The bottom plate of a wheeled robot cart carries everything above it and, as the cart's main dead weight, must itself bring at least 50 kg low down; 200 are needed a year, for indoor use. Measured from its centre, four castors are held from below by M8 screws on 80 × 60 mm patterns at (±200, ±350), reaching 16 mm into the plate, and one castor may carry 1.5 kN, up to 48 mm off its pattern's middle; two ballast bars hang from M8 screws at (±110, ±255), and the cabinet's supports take M6 screws from above at (±239, 0), (±239, ±280) and (0, ±372). Skirts of 2 mm sheet cover the edge and end flush with the cabinet's 620 × 880 mm outline, whose corners have a 75 mm radius; their M4 screws sit at ±115 and ±340 along each long side and ±200 along each end.

Weight decides the material. A plate of 616 × 876 × 20 mm with a 400 × 430 mm window weighs 57 kg in S235, but only about 20 kg in aluminium. The outline leaves 2 mm for the skirts along the sides and ends, and 2.8 mm at the corners, where they stand 0.8 mm clear of the plate.

The 20 mm thickness gives the castors' M8 screws their full 16 mm of thread, so no nuts are needed. It also leaves room for M4 threads, 10 mm deep, in the middle of the edge.

Strength follows easily. A castor's 1.5 kN acts up to 128 mm from the nearest cabinet screw. Even if the 108 mm strip beside the window took all of the resulting 192 Nm, it would see only 27 MPa.

The outline and window are laser cut. The holes are drilled in a jig on face and edges: tapped for castors, cabinet and skirts, and 9 mm clear for the ballast screws, whose heads sit on top. Powder coating protects the plate.

CAD program (CadQuery, mm):

```python
"""Chassis plate."""

import math
import cadquery as cq

CART_W, CART_L, CORNER_R = 620, 880, 75
DECK_T = 20
PLINTH_W = 490
PLINTH_T = 12
PLINTH_R = 40
PAD_Y = 372
PLINTH_BOLTS = [(PLINTH_W / 2, -280), (PLINTH_W / 2, 0), (PLINTH_W / 2, 280)]
DECK_WINDOW = (400, 430)
SKIRT_T = 2
SKIRT_SCREW_X, SKIRT_SCREW_Y, STRIP_SCREW_Y = 200, 340, 115
BALLAST_Y = 255
BALLAST_BOLT_X = 110
CASTOR_X = 200
CASTOR_Y = 350
CASTOR_BOLTS = (80, 60)
PITCH = {3: 0.5, 4: 0.7, 5: 0.8, 6: 1, 8: 1.25, 16: 1.5, 20: 1}
CLEARANCE = {3: 3.4, 4: 4.5, 5: 5.5, 6: 6.6, 8: 9}


def corners(x, y):
    return [(i * x, j * y) for j in (-1, 1) for i in (-1, 1)]


def blind_tap(d, depth):
    """A blind tapped hole with its drilled core, down from the origin."""
    core_r, core_depth = (d - PITCH[d]) / 2, depth + 2 * PITCH[d]
    tip = core_depth + core_r / math.tan(math.radians(70))
    profile = [(0, 0.5), (d / 2, 0.5), (d / 2, -depth), (core_r, -depth), (core_r, -core_depth), (0, -tip)]
    return cq.Workplane("XZ").polyline(profile).close().revolve(360, (0, 0), (0, 1))


PLINTH_SCREWS = [(i * (x - PLINTH_T / 2), y) for i in (-1, 1) for x, y in PLINTH_BOLTS] + [(0, j * PAD_Y) for j in (-1, 1)]
CASTORS = corners(CASTOR_X, CASTOR_Y)
CASTOR_SCREWS = [(x + dx, y + dy) for x, y in CASTORS for dx, dy in corners(CASTOR_BOLTS[0] / 2, CASTOR_BOLTS[1] / 2)]

DECK_W, DECK_L = CART_W - 2 * SKIRT_T, CART_L - 2 * SKIRT_T
# turn about z, distance of the edge from the centre, place along the edge
DECK_EDGE = [(turn, DECK_W / 2, j * y) for turn in (0, 180) for y in (SKIRT_SCREW_Y, STRIP_SCREW_Y) for j in (-1, 1)]
DECK_EDGE += [(turn, DECK_L / 2, i * SKIRT_SCREW_X) for turn in (90, 270) for i in (-1, 1)]

window = cq.Workplane("XY").rect(*DECK_WINDOW).extrude(DECK_T).edges("|Z").fillet(PLINTH_R)

part = (
    cq.Workplane("XY")
    .rect(DECK_W, DECK_L)
    .extrude(DECK_T)
    .edges("|Z")
    .fillet(CORNER_R)
    .cut(window)
    .faces(">Z")
    .workplane(origin=(0, 0, DECK_T))
    .pushPoints(corners(BALLAST_BOLT_X, BALLAST_Y))
    .hole(CLEARANCE[8])
    .pushPoints(PLINTH_SCREWS)
    .hole(6)
    .pushPoints(CASTOR_SCREWS)
    .hole(8)
)

edge_hole = blind_tap(4, 10).rotate((0, 0, 0), (0, 1, 0), 90)
for turn, distance, along in DECK_EDGE:
    part = part.cut(edge_hole.translate((distance, along, DECK_T / 2)).rotate((0, 0, 0), (0, 0, 1), turn))

result = part
```
